A lift's upright ball screw is fixed at its lower end. This part steadies the upper end and ties it to a wall plate. Heights count from the shoulder where the 12 mm screw steps down to its 8 mm journal.

- **Bearing:** a 608 (8 × 22 × 7 mm) sits on the journal from 0 to 7 mm, with a clip above it. It goes in from above, after this part.
- **Wall plate:** aluminium, 10 mm thick, its flat face 60 mm behind the screw's axis. Screws may come through from its rear, where nothing may stand proud.
- **Motion:** up to 3,000 rpm. The lower bearings take all thrust, so this one must be free to move endways.
- **Expansion:** steel screw against aluminium plate over 458 mm, at 15 to 30 °C.
- **Room:** 25 mm to each side of the axis, 25 mm in front, from 40 mm below the shoulder to 13 mm above.
- **Quantity:** 400 a year.

The bearing must hold the screw sideways and leave it free endways. I bore a 22 mm seat, open at the top and 7.3 mm deep, so 0.3 mm stays free under the outer ring. Over 15 K the plate outgrows the screw by about 458 × 15 × 11 × 10⁻⁶ = 0.08 mm, which the gap takes easily. Below the seat a 19 mm hole clears the 12 mm screw and the bearing's inner ring.

One block of 6061 reaches from the plate to the bearing, 38 mm wide and 12 mm thick. That leaves 8 mm of wall beside the seat and 6 mm in front of it. Milling suits 400 a year and needs no die, and the seat is bored on the same machine.

Two M5 threads in the back face, 24 mm apart, take screws from behind the plate. They lie at mid-thickness, with 3.5 mm of metal above and below. The block is anodised for the cleanroom.

The model, in build123d:

```python
"""Top bracket."""

from functools import cache
from build123d import *

SIDES = (-1, 1)
X, Y, Z = Vector(1, 0, 0), Vector(0, 1, 0), Vector(0, 0, 1)
PITCH = {2.5: 0.45, 3: 0.5, 4: 0.7, 5: 0.8, 6: 1, 8: 1.25, 10: 1.5}  # ISO 261 coarse
LEAD_IN = 0.5  # chamfer at the mouth of a bored seat
PLATE_T = 10
PLATE_Y = -PLATE_T
BALL_Y = -70
TOP_T, TOP_NOSE, TOP_SCREWS = 12, (19, -17, 10), [(s * 12, 1) for s in SIDES]
B608 = (8, 12.5, 22, 7)
SHOULDER_608 = 19
CUT = Mode.SUBTRACT


def at(point, way=Z, x=None):
    """A place whose z points along way."""
    return Plane(origin=point, x_dir=x or (Y if abs(Vector(way).X) > 0.99 else X - Vector(way) * Vector(way).X), z_dir=way).location


def on_y(points, y):
    return [(x, y, z) for x, z in points]


def both(half):
    """A right half and its mirror image, as one run of corners."""
    return [*half, *[(-c[0], *c[1:]) for c in reversed(half)]]


def outline(corners):
    """A sketch through corners (u, v) or (u, v, radius)."""
    with BuildSketch() as sketch:
        Polygon(*[c[:2] for c in corners], align=None)
        for c in corners:
            if len(c) > 2 and c[2]:
                fillet(sketch.vertices().sort_by_distance(c[:2])[0], c[2])
    return sketch.sketch


def across(axis, level):
    """The plane across an axis; it takes (y, z), (x, z) or (x, y)."""
    return Plane.YZ.offset(level) if axis == X else Plane.XZ.offset(-level) if axis == Y else Plane.XY.offset(level)


def prism(axis, corners, start, end, mode=Mode.ADD):
    extrude(across(axis, start) * outline(corners), amount=end - start, dir=axis, mode=mode)


def rod(points, way, d, length, mode=Mode.ADD):
    with Locations(*[at(p, way) for p in points]):
        Cylinder(d / 2, length, align=(Align.CENTER, Align.CENTER, Align.MIN), mode=mode)


def drill(points, way, d, depth):
    rod(points, way, d, depth, CUT)


def tap(points, way, m, depth):
    """Blind threads, drilled two pitches deeper."""
    drill(points, way, m, depth)
    drill(points, way, m - PITCH[m], depth + 2 * PITCH[m])


def bore(points, way, d, depth):
    """Seats of bearings and pilots, with a lead-in."""
    with Locations(*[at(p, -way) for p in points]):
        CounterSinkHole(d / 2, d / 2 + LEAD_IN, depth, 90)


@cache
def make_top_bracket():
    back = PLATE_Y - BALL_Y
    with BuildPart() as bracket:
        prism(Z, both([TOP_NOSE, (TOP_NOSE[0], back)]), B608[3] - TOP_T, B608[3])
        bore([(0, 0, B608[3])], -Z, B608[2], B608[3] + 0.3)  # this bearing floats
        drill([(0, 0, B608[3])], -Z, SHOULDER_608, TOP_T)
        tap(on_y(TOP_SCREWS, back), -Y, 5, 12)
    return bracket.part


result = make_top_bracket()
```
